This part joins the hollow core of a drilling head to the machine's spindle. Datum: HSK gauge plane, z positive toward the drill, sizes in mm.

- Spindle side: HSK-A63 to ISO 12164, with drive slots, orientation notch and M18 × 1 for a coolant tube
- Core: a plug 42.03 across whose end face seats at z = 27. Six M5 × 30 screws come through its 21 mm floor on a 27 circle, from 30°; a 4 mm dowel stands out 5 at radius 16.5, 60°.
- A nut 78 across turns with the core, its rear face at z = 34.
- A locking finger 17.5 wide reaches in to radius 26.75. It enters the flange from the front at 180°, and must pass right through it at assembly. It must not fit at 0°.
- 2 kN thrust, 10 Nm, 8,000 rpm
- The rear plane for balancing to G2.5 lies here.
- Loaded by hand, in coolant; 20 needed yearly

The taper and face wear at every loading, while the body must stay tough. 16MnCr5 is turned and milled, then case-hardened and ground.

The rear follows the HSK standard. At the front, a 42 mm socket 6.5 deep takes the core's plug with 0.03 interference, so the joint has no play. The neck round it is 52 across, which leaves a 5 mm wall and passes inside the locking finger. The socket ends at z = 33.5, 0.5 short of the nut.

The M5 threads run 10.6 deep for 9 mm of screw. They stand beside the coolant tube's thread with 2 mm of steel between. The dowel alone would carry 10 Nm at 606 N.

Both flange slots run through all 26 mm: 18 wide at 180° for the finger, 16 at 0° to refuse it. These, the notch and the drive slots, 10 deep at 0° and 6 at 180°, unbalance the shank, so a 7.5 mm hole, 4.5 deep at 210°, offsets them and is finished on the balancing machine.

CAD program (CadQuery, mm):

```python
"""Shank. The program's z = 0 lies 100 in front of the gauge plane: add 100 to its z for the brief's."""

import math
import cadquery as cq

GLUE = 0.1
LEAD = 0.5
PITCH = {2.5: 0.45, 3: 0.5, 4: 0.7, 5: 0.8, 10: 1.5}
EXTRA_FINE = 1
RELIEF_H = 1.2
CORE_FLOOR = -52
SPIGOT_D = 42
CORE_BACK = -73
SHANK_SCREW, SHANK_SCREWS, SHANK_CIRCLE, SHANK_SCREW_ANGLE = (5, 30), 6, 27, 30
SHANK_DOWEL, SHANK_DOWEL_R, SHANK_DOWEL_ANGLE = (4, 10), 16.5, 60
GAUGE, HSK_D, HSK_FLANGE, HSK_NECK, SHANK_FRONT, SEAT_RELIEF = -100, 63, 26, 52, -66.5, 18
TAPER_D, TAPER_AT, TAPER, TAPER_L, TAPER_RELIEF = 48.01, 6.3, 1 / 9.98, 32, 3
HSK_BORE, HSK_CHAMBER, HSK_SHOULDER, HSK_FLOOR = 34, 40, 18.13, 10
GRIP_AT, GRIP_W, GRIP_ROOT, GRIP_KNEE = 18, 3.75, 55, 57.8
KEY_W, KEY_DEPTHS, FLANGE_SLOTS, FLANGE_SLOT_R, SLOT_CORNER, CLAMP_HOLE, CLAMP_HOLE_AT = 12.54, (10, 6), (16, 18), 26.5, 5, 7.5, 9
INDEX_NOTCH, TUBE_THREAD = 20, (18, 8)  # both flanks of the orientation notch from the axis; M18 x 1 for the coolant tube
TRIM_HOLE, TRIM_POINT, TRIM_AT, TRIM_ANGLE = (7.5, 4.5), 118, 7.5, 210  # the rear balancing plane: it offsets notch and slots, and is finished on the balancing machine


def polar(radius, angle, across=0.0):
    """x and y of a point at this radius and angle, moved square to the radius by across."""
    c, s = math.cos(math.radians(angle)), math.sin(math.radians(angle))
    return radius * c - across * s, radius * s + across * c


def circle_of(diameter, count, first=0):
    return [polar(diameter / 2, first + 360 * k / count) for k in range(count)]


def taper_d(z):
    return TAPER_D + (z - GAUGE + TAPER_AT) * TAPER


def tap_depth(screw, grip):
    """The thread runs two pitches past the tip of a screw that clamps this grip."""
    return screw[1] - grip + 2 * PITCH[screw[0]]


def half_section(*corners):
    """The sketch to revolve about z. A corner is (diameter, z), (diameter, z, chamfer) or (diameter, z, 0, radius)."""
    points = [cq.Vector(d / 2, z) for d, z, *_ in corners]
    section = cq.Workplane("XZ").moveTo(points[0].x, points[0].y)
    for before, at, after, (_, _, *edge) in zip(points, points[1:], points[2:] + points[:1], corners[1:]):
        if not edge:
            section = section.lineTo(at.x, at.y)
            continue
        back, ahead = (before - at).normalized(), (after - at).normalized()
        reach = edge[0] if len(edge) == 1 else edge[1] / math.tan(back.getAngle(ahead) / 2)
        start, end = at + back * reach, at + ahead * reach
        section = section.lineTo(start.x, start.y)
        if len(edge) == 1:
            section = section.lineTo(end.x, end.y)
        else:
            section = section.tangentArcPoint((end.x, end.y), relative=False)
    return section.close()


def groove(d, root, middle, width):
    """Corners of a square groove, from the front to the back."""
    return (d, middle + width / 2), (root, middle + width / 2), (root, middle - width / 2), (d, middle - width / 2)


def blind_hole(d, depth, pitch=0.0, point=140):
    """Cutter for a hole from z = 0 down, with the drill's point. With a pitch it is tapped to depth and drilled two pitches further."""
    core, bottom = d - pitch, -depth - 2 * pitch
    step = [(d, -depth), (core, -depth)] if pitch else []
    tip = bottom - core / 2 / math.tan(math.radians(point / 2))
    return half_section((0, 0), (d, 0), *step, (core, bottom), (0, tip)).revolve(360, (0, 0, 0), (0, 1, 0))


def tapped_hole(screw, grip):
    return blind_hole(screw[0], tap_depth(screw, grip), PITCH[screw[0]])


SHANK_SCREW_AT, SHANK_DOWEL_AT = circle_of(SHANK_CIRCLE, SHANK_SCREWS, SHANK_SCREW_ANGLE), polar(SHANK_DOWEL_R, SHANK_DOWEL_ANGLE)
DOWEL_DEPTH = 5  # how far the core's dowel reaches into the shank; its hole runs 1 deeper
TAPER_END, TAPER_NECK = GAUGE - TAPER_L, taper_d(GAUGE - TAPER_RELIEF) - RELIEF_H


def shank_section():
    grip, flare = GAUGE + GRIP_AT, GRIP_W / 2 + (HSK_D - GRIP_KNEE) / 2 * math.tan(math.radians(30))
    shoulder, rise = GAUGE - HSK_SHOULDER, (HSK_CHAMBER - HSK_BORE) / 4 * math.tan(math.radians(30))
    neck, relief = TAPER_NECK, GAUGE - TAPER_RELIEF
    return half_section(
        (0, CORE_BACK - LEAD), (SEAT_RELIEF, CORE_BACK - LEAD), (SEAT_RELIEF, CORE_BACK),
        (SPIGOT_D, CORE_BACK, 0, LEAD), (SPIGOT_D, SHANK_FRONT, LEAD), (HSK_NECK, SHANK_FRONT, LEAD), (HSK_NECK, GAUGE + HSK_FLANGE, 0, LEAD),
        (HSK_D, GAUGE + HSK_FLANGE, LEAD), (HSK_D, grip + flare), *groove(GRIP_KNEE, GRIP_ROOT, grip, GRIP_W), (HSK_D, grip - flare),
        (HSK_D, GAUGE, LEAD), (neck, GAUGE, 0, LEAD), (neck, relief, 0, LEAD), (taper_d(relief), relief), (taper_d(TAPER_END), TAPER_END, 1),
        (HSK_BORE, TAPER_END, 1), (HSK_BORE, shoulder - rise), (HSK_CHAMBER, shoulder + rise), (HSK_CHAMBER, GAUGE, 0, LEAD), (HSK_BORE, GAUGE),
        (HSK_BORE, GAUGE + HSK_FLOOR, 0, LEAD), (0, GAUGE + HSK_FLOOR))


shank = shank_section().revolve(360, (0, 0, 0), (0, 1, 0))
for angle, depth, width in zip((0, 180), KEY_DEPTHS, FLANGE_SLOTS):
    drive_slot = (  # drive slot in the taper's end
        cq.Workplane("XY", origin=(0, 0, TAPER_END))
        .box(HSK_D / 2, KEY_W, 2 * depth, centered=(False, True, True))
        .edges("|X").fillet(LEAD)
    )
    flange_slot = (  # slot in the flange
        cq.Workplane("XY", origin=(FLANGE_SLOT_R + width / 2, 0, GAUGE))
        .box(width, width, HSK_FLANGE, centered=(True, True, False))
        .edges("|Z").fillet(SLOT_CORNER)
    )
    for slot in (drive_slot, flange_slot):
        shank = shank.cut(slot.rotate((0, 0, 0), (0, 0, 1), angle))

notch = (  # orientation notch
    cq.Workplane("XY", origin=(INDEX_NOTCH, INDEX_NOTCH, GAUGE))
    .box(INDEX_NOTCH, INDEX_NOTCH, HSK_FLANGE, centered=False)
    .edges("|Z").fillet(LEAD)
)
shank = shank.cut(notch)

tube_thread = blind_hole(*TUBE_THREAD, EXTRA_FINE).rotate((0, 0, 0), (1, 0, 0), 180)
shank = shank.cut(tube_thread.translate((0, 0, GAUGE + HSK_FLOOR)))

clamp_hole = cq.Workplane("XZ", origin=(0, 0, GAUGE - CLAMP_HOLE_AT)).circle(CLAMP_HOLE / 2).extrude(HSK_D / 2, both=True)
shank = shank.cut(clamp_hole)

trim_hole = (
    blind_hole(*TRIM_HOLE, point=TRIM_POINT)
    .rotate((0, 0, 0), (0, 1, 0), 90)
    .translate((HSK_D / 2, 0, GAUGE + TRIM_AT))
    .rotate((0, 0, 0), (0, 0, 1), TRIM_ANGLE)
)
shank = shank.cut(trim_hole)

screw_hole = tapped_hole(SHANK_SCREW, CORE_FLOOR - CORE_BACK)
for x, y in SHANK_SCREW_AT:
    shank = shank.cut(screw_hole.translate((x, y, CORE_BACK)))
shank = shank.cut(blind_hole(SHANK_DOWEL[0] + GLUE, DOWEL_DEPTH + 1).translate((*SHANK_DOWEL_AT, CORE_BACK)))

result = shank
```
